A prosthetic knee reads its angle from a magnet in the end of its hardened steel shaft. The magnet is a disc, 6 mm across and 2.5 mm thick, magnetised across its diameter. Its face must lie flush with the shaft's end, where a sensor chip looks at it from 0.75 mm away. The shaft's end has a round recess, 8 mm across and 4.5 mm deep, on the axis. Bare steel round the magnet would short-circuit its field, so design what goes between them. It turns with the shaft and carries no load beyond the magnet's own weight and pull. Expect damp. Yearly need: 2,500.

Steel has to be kept away from the magnet at its side and behind it, so this is a small cup in a non-magnetic metal. Free-cutting brass turns quickly from rod and holds pocket and outside concentric, which keeps the magnet on the shaft's axis.

The outside is 7.9 mm, which leaves 0.05 mm all round for adhesive in the 8 mm recess. The pocket is 6.1 mm across and 2.5 mm deep, so the magnet ends flush. With a height of 4.5 mm, the cup stands on the recess floor and 2 mm of brass remain behind the magnet. The side wall is 0.9 mm, all that the recess allows. The outside and the pocket are cut from one end.

The model, in OpenSCAD:

```openscad
// Magnet cup.

$fn = 96;

CUP_D = 8;
CUP_H = 4.5;
MAGNET_D = 6;
MAGNET_H = 2.5;
eps = 0.01;

difference() {
    cylinder(d = CUP_D - 0.1, h = CUP_H);
    translate([0, 0, CUP_H - MAGNET_H])
        cylinder(d = MAGNET_D + 0.1, h = MAGNET_H + eps);
}
```
